We need a support between the nose frame and what lies above it. Take the top face of the frame rail as datum. The rail is 40 mm square painted steel tube with 5 mm corner radii, so 30 mm of its width is flat. The underside of a 3 mm plastic hood lies 147 mm above it.

Six supports stand on two rails, three on each. Just ahead of the middle one on each rail stands a 5 mm steel tab that holds the front damper. Its rear face is 10 mm from that support's axis, and it reaches from 5 to 55 mm above the datum. An M6 screw comes down into the top of each and reaches up to 12 mm below its top face. Four of them also carry the sensor frame: 10 kg in all, which can see 5 g sideways. The sensors mustn't nod, so stiffness counts. It lives in mud and rain. We need 600 a year.

The support has to be stiff, 147 mm tall and able to hold an M6 screw, so I make it a plain post of 20 mm round S355 bar. It is faced to length, drilled and tapped in one lathe setting. S355 welds straight to the rail, and the post is then painted with the frame.

The 20 mm foot leaves 5 mm of flat rail on each side for the weld. Along the rail the places given are too tight for the two middle posts: their 10 mm radius takes up all of the 10 mm to the damper tabs, so they would touch. A 16 mm bar would clear the tabs by only 2 mm, with 41% of the stiffness. So I keep the 20 mm and ask the frame's designer to weld these two posts 5 mm further to the rear, and the designers of the hood and the sensor frame to move their holes for them by the same 5 mm. That leaves a gap of 5 mm, and the post itself stays the same. Sideways, 10 kg at 5 g is about 500 N, or 125 N a post. At 147 mm that is 18 N·m, and with a section modulus of 785 mm³ only 23 MPa. The diameter is there for stiffness and for the weld.

The thread is 20 mm deep, so a screw that reaches 12 mm can't bottom. The drill runs 5 mm further to give the tap room. All six posts are the same, including the two that carry only the hood.

The part in CadQuery (millimetres):

```python
"""Hood post."""

import cadquery as cq

PANEL_T = 3
PITCH = {3: 0.5, 4: 0.7, 5: 0.8, 6: 1, 8: 1.25, 10: 1.5, 12: 1.75, 14: 2, 16: 2, 20: 2.5}
TAP_RUN = 5  # drilled beyond a blind thread
BOX = (40, 40, 3)
HALF = BOX[0] / 2
NOSE_Z = 980
POST_D = 20
POST_TAP = 20
HOOD_Z = 1150


def tapped_blind(d, depth, z):
    """A tapped hole from the height z down, with the tap drill's run beyond it."""
    core = (d - PITCH[d]) / 2
    return (
        cq.Workplane("XZ")
        .polyline([
            (0, z),
            (d / 2, z),
            (d / 2, z - depth),
            (core, z - depth),
            (core, z - depth - TAP_RUN),
            (0, z - depth - TAP_RUN - 0.6 * core),
        ])
        .close()
        .revolve(360, (0, 0), (0, 1))
    )


length = HOOD_Z - PANEL_T - NOSE_Z - HALF
thread = 6

result = (
    cq.Workplane("XY")
    .circle(POST_D / 2)
    .extrude(length)
    .cut(tapped_blind(thread, POST_TAP, length))
)
```
